Inside a standby generator's intake room, a gas regulator with its valve, about 3 kg by estimate, needs a shelf that carries its weight from the face of a moulded air plenum. A separate stay, bolted to the regulator, holds it upright. From the left of two bosses on that face (x to the right, y inward over the plenum, z up), the second boss is at x = 40, both have 5 mm pilots, the face is flat up to z = 11.5 and the plenum's roof lies at z = 15.5. The regulator's foot covers x = -13 to 17 and y = 10 to 80 and must rest at z = 39, in damp air from -20 to 40 °C, on 20,000 sets a year.

The regulator's foot sits above and behind the bosses, so the shelf has to reach up from them and then inward over the plenum. One bend does that: I blank and fold an angle from 2.5 mm galvanised steel, which needs no paint inside the housing.

The weight acts about 45 mm behind the face. The foot stands at the shelf's left end, so I count only its own 30 mm of the bend: 30 N × 45 mm on a section of 30 × 2.5² / 6 = 31 mm³ gives 43 MPa. Even soft galvanised sheet yields only at about 140 MPa, so the shelf needs no ribs.

The top is 85 mm wide and reaches 20 mm past the foot's inner end. The upright is 50 mm high, with two 7 mm holes 39 mm below the top. Above the screws it bears on the flat face, which stops the shelf from tipping inward: 30 × 45 / 11.5 = 117 N, most of it on the left screw, which is under the foot. That is a light pull for a 6.3 mm tapping screw.

The outer corners are rounded to 3 mm.

The part in build123d (millimetres):

```python
"""Gas shelf, drawn where it stands in the generator: the left boss, from which the brief measures, is at (187, -530, 298)."""

import math
from build123d import *

CLEAR = 7
PLENUM_Y = -530
GAS_T, GAS_SHELF_Z, GAS_SHELF_SCREWS = 2.5, 337, [(187, 298), (227, 298)]
WAYS = {"x": Vector(1, 0, 0), "y": Vector(0, 1, 0), "z": Vector(0, 0, 1)}


def across(axis, at):
    """The sketch plane square to an axis. Its (u, v) are (y, z) across x, (x, z) across y and (x, y) across z."""
    return {"x": Plane.YZ.offset(at), "y": Plane.XZ.offset(-at), "z": Plane.XY.offset(at)}[axis]


def rounded_path(points, radii, closed):
    """Lines through the points, with an arc of each radius in its corner."""
    edges, stops = [], []
    for k, (here, radius) in enumerate(zip(points, radii)):
        if not radius:
            stops.append((here, here))
            continue
        back, on = (points[k - 1] - here).normalized(), (points[(k + 1) % len(points)] - here).normalized()
        half = math.radians(back.get_angle(on)) / 2
        reach = radius / math.tan(half)
        stops.append((here + back * reach, here + (back + on).normalized() * (radius / math.sin(half) - radius), here + on * reach))
    for k, stop in enumerate(stops):
        if len(stop) == 3:
            edges.append(Edge.make_three_point_arc(*stop))
        following = stops[(k + 1) % len(stops)][0]
        if (closed or k + 1 < len(stops)) and (following - stop[-1]).length > 1e-6:
            edges.append(Edge.make_line(stop[-1], following))
    return Wire(edges)


def area_of(corners):
    return sum(a[0] * b[1] - b[0] * a[1] for a, b in zip(corners, [*corners[1:], corners[0]])) / 2


def outline(corners):
    corners = corners if area_of(corners) > 0 else corners[::-1]
    return Face(rounded_path([Vector(c[0], c[1]) for c in corners], [c[2] if len(c) > 2 else 0 for c in corners], True))


def discs(diameter, places=((0, 0),)):
    return [Pos(u, v) * Face(Wire.make_circle(diameter / 2)) for u, v in places]


def mitre(before, here, after, distance):
    """A corner moved to the left of its path, and whether the path turns left there."""
    a, b = (Vector(q[0] - p[0], q[1] - p[1]).normalized() for p, q in ((before or here, here if before else after), (here if after else before, after or here)))
    shift = Vector(-a.Y - b.Y, a.X + b.X) * (distance / (1 + a.dot(b)))
    return here[0] + shift.X, here[1] + shift.Y, a.cross(b).Z > 0


def folded(thickness, path):
    """The section of bent sheet that lies to the left of a path. The inside radius is one thickness unless a corner gives its own."""
    near, far = [], []
    for k, corner in enumerate(path):
        bend = 0 < k < len(path) - 1
        u, v, left = mitre(path[k - 1] if k else None, corner, path[k + 1] if k + 1 < len(path) else None, thickness)
        inside = corner[2] if len(corner) > 2 else thickness
        near.append((corner[0], corner[1], bend and inside + thickness * left))
        far.append((u, v, bend and inside + thickness * (not left)))
    return outline(near + far[::-1])


def pad(axis, start, end, sketch, mode=Mode.ADD, at=Location()):
    """Extrudes one face or several from start to end along an axis, in the frame at."""
    faces = [at * across(axis, start).location * face for face in (sketch if isinstance(sketch, list) else [sketch])]
    way = (at * Pos(WAYS[axis] * (end - start))).position - at.position
    extrude(faces, way.length, dir=way.normalized(), mode=mode)


def cut(axis, start, end, sketch, at=Location()):
    pad(axis, start, end, sketch, Mode.SUBTRACT, at)


def round_corners(builder, thickness, radius):
    """Rounds the corners of a sheet piece's outline, but for those that a bend runs into."""
    on_curves = {corner for face in builder.faces() if face.geom_type != GeomType.PLANE for corner in face.vertices()}
    fillet([edge for edge in builder.edges() if abs(edge.length - thickness) < 1e-4 and not on_curves & set(edge.vertices())], radius)


face = PLENUM_Y - GAS_T
with BuildPart() as part:
    pad("x", 171, 256, folded(GAS_T, [(-430, GAS_SHELF_Z), (face, GAS_SHELF_Z), (face, 287)]))
    cut("y", face - 1, PLENUM_Y + 1, discs(CLEAR, GAS_SHELF_SCREWS))
    round_corners(part, GAS_T, 3)

result = part.part
```
